A robot's wrist joint has a worm wheel in an open-sided housing. This part closes the housing and carries one end of the wheel's shaft. All positions are from the shaft's axis.

- The housing's face is flat, 58 mm wide, round at the front with a radius of 29, and straight to 55 mm behind the axis.
- It has a bore of 50.5 mm round the axis, and four M3 threads at 17 and 48 mm behind it, 24 mm to either side.
- Bearing: 6901, sealed on both sides, 24 mm outside and 6 wide, pressed in. Its inner side must lie 4 mm below the housing's face.
- The shaft, 12 mm, passes through to the outside.
- Radial load on the bearing: 1 kN at peak.
- A moving plate passes 6 mm above the housing's face.
- Grease inside; ten a year.

The bearing must sit true to the wheel's axis, and screws alone don't locate that well. So the cover has a spigot, 50.5 g6 across and 4 mm high, that drops into the housing's bore. A spigot of 50.3 mm would be too loose: with 0.2 mm of play the bearing could sit 0.1 mm off the axis. The shaft's other bearing is 26 mm away, so the shaft could tilt by 0.22 degrees, and a deep-groove bearing takes 0.17 at most. I ask the housing's designer to hold the bore to 50.5 H7. The play is then 0.06 mm at most, so the bearing sits at most 0.03 mm off and the shaft tilts by no more than 0.07 degrees.

The bearing is 6 mm wide and starts 4 mm below the face. Its seat therefore runs through the whole spigot and 2 mm into the plate. With a plate of 4 mm, 2 mm is left behind the bearing as a shoulder, with an 18 mm hole for the shaft. At 1 kN the seat carries 1,000 / (24 x 6) = 7 MPa, which is little for 6061-T6.

The outside stays flat. The four M3 screws are countersunk, so the moving plate clears the cover by 2 mm. The outline follows the housing.

I mill it from plate. Spigot and seat lie on the same side, so both can be cut in one clamping and stay concentric.

The part in FreeCAD (millimetres):

```python
"""Wrist cover."""

import math
import FreeCAD as App
import Part
from FreeCAD import Vector

CLEAR = {2: 2.4, 3: 3.4, 4: 4.5, 5: 5.5, 6: 6.6, 8: 9, 10: 11}
LEAD_IN = 0.5  # chamfer at the mouth of the bearing's seat
SNUG = 0.01  # off the bore that the bearing is pressed into: M6
CLOSE = 0.02  # off the spigot that centres the cover in the housing's bore: the middle of g6
WRIST_ROOM = 50.5
WRIST_SEAT = 10
WRIST_BEARING = (24 - SNUG, 6)
HEAD_R = 29
HEAD_HALF = 18
HEAD_TAIL = 55
HEAD_COVER_T = 4
HEAD_SCREWS = [(x, s * 24) for x in (17, 48) for s in (-1, 1)]


def turned(corners):
    """A turned piece from the corners (radius, z) of its half section."""
    points = [Vector(r, 0, z) for r, z in corners]
    face = Part.Face(Part.makePolygon(points + points[:1]))
    return face.revolve(Vector(0, 0, 0), Vector(0, 0, 1), 360)


def seat(z, d, depth):
    """A bore with a lead-in and a flat shoulder."""
    return turned([(0, z), (d / 2 + LEAD_IN, z), (d / 2, z + LEAD_IN), (d / 2, z + depth), (0, z + depth)])


def sunk(places, z, m, depth):
    """Clearance holes for ISO 10642 heads."""
    r = CLEAR[m] / 2
    tool = turned([(0, z), (1.12 * m, z), (r, z + r - 1.12 * m), (r, z - depth), (0, z - depth)])
    return [tool.translated(Vector(x, y, 0)) for x, y in places]


HEAD_FACE = HEAD_HALF - HEAD_COVER_T


def head_outline():
    r = 2
    x, y = HEAD_TAIL - r, HEAD_R - r
    k = r * math.sqrt(0.5)
    edges = [
        Part.LineSegment(Vector(0, -HEAD_R, 0), Vector(x, -HEAD_R, 0)),
        Part.Arc(Vector(x, -HEAD_R, 0), Vector(x + k, -y - k, 0), Vector(HEAD_TAIL, -y, 0)),
        Part.LineSegment(Vector(HEAD_TAIL, -y, 0), Vector(HEAD_TAIL, y, 0)),
        Part.Arc(Vector(HEAD_TAIL, y, 0), Vector(x + k, y + k, 0), Vector(x, HEAD_R, 0)),
        Part.LineSegment(Vector(x, HEAD_R, 0), Vector(0, HEAD_R, 0)),
        Part.Arc(Vector(0, HEAD_R, 0), Vector(-HEAD_R, 0, 0), Vector(0, -HEAD_R, 0)),
    ]
    return Part.Face(Part.Wire([e.toShape() for e in edges]))


spigot_z = WRIST_SEAT - HEAD_FACE

cover = head_outline().extrude(Vector(0, 0, HEAD_COVER_T))
spigot = Part.makeCylinder((WRIST_ROOM - CLOSE) / 2, -spigot_z, Vector(0, 0, spigot_z))
cover = cover.fuse(spigot).removeSplitter()
cover = cover.cut(seat(spigot_z, *WRIST_BEARING))
cover = cover.cut(Part.makeCylinder(18 / 2, HEAD_COVER_T))
for screw in sunk(HEAD_SCREWS, HEAD_COVER_T, 3, HEAD_COVER_T):
    cover = cover.cut(screw)

result = cover.removeSplitter()
Part.show(result)
```
